Shop staff lower two plastic boxes into a cleaning robot without seeing their undersides. Each box must find its place over seals on a steel shelf, guided by two locators.

- Catch a box that comes down 7 mm off, and centre it to within 0.5 mm.
- The shelf is 2 mm thick, with a 4.5 mm hole for each locator, reached from below.
- When seated, the box's underside is 3.5 mm above the shelf. Its own feet carry it.
- The socket in the box is 20.6 mm wide at its mouth and 12.7 mm deep; its wall will follow the shape chosen.
- Daily use, drips of dirty water, and no scoring of the polypropylene box.
- 8,000 a year.

A cone does the catching and the centring in one shape. Its base is 20.2 mm across, which leaves 0.2 mm a side in the socket. Its tip is 5.5 mm, so it still enters when the box is (20.6 - 5.5) / 2 = 7.5 mm off.

The base is that wide because the socket's gap is not the only play. An M4 screw has (4.5 - 4) / 2 = 0.25 mm a side in the shelf's hole, and with the socket's 0.2 mm a box can stand 0.45 mm off, within the 0.5 mm allowed. A 20 mm base would leave 0.3 mm in the socket, and let the box stand 0.55 mm off.

The base stays cylindrical for the first 3.5 mm, up to the box's underside, and the cone fills the next 12.5. That makes its sides lean 30 degrees from upright, steep enough for a box to slide down by its own weight.

Acetal slides well on polypropylene, does not score it and takes up little water. The shape is round and small, so it is turned from rod and needs no mould. An M4 thread, 8 mm deep, goes into the foot for a screw from under the shelf. Where it ends the cone is still 14.9 mm across, so there is plenty of wall.

The part in build123d (millimetres):

```python
"""Tub cone."""

import math
from build123d import *

SEAL_GAP = 3.5
CONE = (20.2, 5.5, 16)  # the foot has 0.2 a side in the box's socket, as the screw has 0.25 more in the shelf's hole
CONE_THREAD = (4, 8, 0.7)
UPSIDE_DOWN = Rot(180, 0, 0)
CUT = Mode.SUBTRACT


def outline(points, axis="z", at=0):
    """A sketch square to an axis, facing along it; a third number rounds that corner. The points are (y, z), (x, z) or (x, y)."""
    spot = {"x": lambda p: Vector(at, p[0], p[1]), "y": lambda p: Vector(p[0], at, p[1]), "z": lambda p: Vector(p[0], p[1], at)}[axis]
    corners, edges = [], []
    for k, p in enumerate(points):
        here, radius = spot(p), p[2] if len(p) > 2 else 0
        back, on = (spot(points[k - 1]) - here).normalized(), (spot(points[(k + 1) % len(points)]) - here).normalized()
        half = math.radians(back.get_angle(on)) / 2
        leg = radius / math.tan(half)
        corners.append((here + back * leg, here + (back + on).normalized() * (radius / math.sin(half) - radius), here + on * leg) if radius else (here,))
    for corner, following in zip(corners, corners[1:] + corners[:1]):
        if len(corner) == 3:
            edges.append(Edge.make_three_point_arc(*corner))
        if (following[0] - corner[-1]).length > 1e-6:
            edges.append(Edge.make_line(corner[-1], following[0]))
    face = Face(Wire(edges))
    return face if sum(face.normal_at()) > 0 else -face


def peg(place, d, start, end, taper=0):
    """A round from start to end along a place's z, which widens by taper a side and millimetre."""
    plane = Plane(origin=(0, 0, start), z_dir=(0, 0, end - start))
    length = abs(end - start)
    return (Solid.make_cone(d / 2, d / 2 + taper * length, length, plane) if taper else Solid.make_cylinder(d / 2, length, plane)).moved(place)


def turned(profile):
    """Revolves (radius, z) points about z."""
    return revolve(outline(profile, "y"), Axis.Z)


def tapped(place, d, depth, pitch):
    """A blind tapped hole that goes in against a place's z."""
    return [peg(place, d, 0, -depth), peg(place, round(d - pitch, 1), 0, -depth - 3 * pitch)]


foot, tip, high = CONE
with BuildPart() as part:
    turned([(0, 0), (foot / 2, 0), (foot / 2, SEAL_GAP), (tip / 2, high), (0, high)])
    add(tapped(UPSIDE_DOWN, *CONE_THREAD), mode=CUT)

result = part.part
```
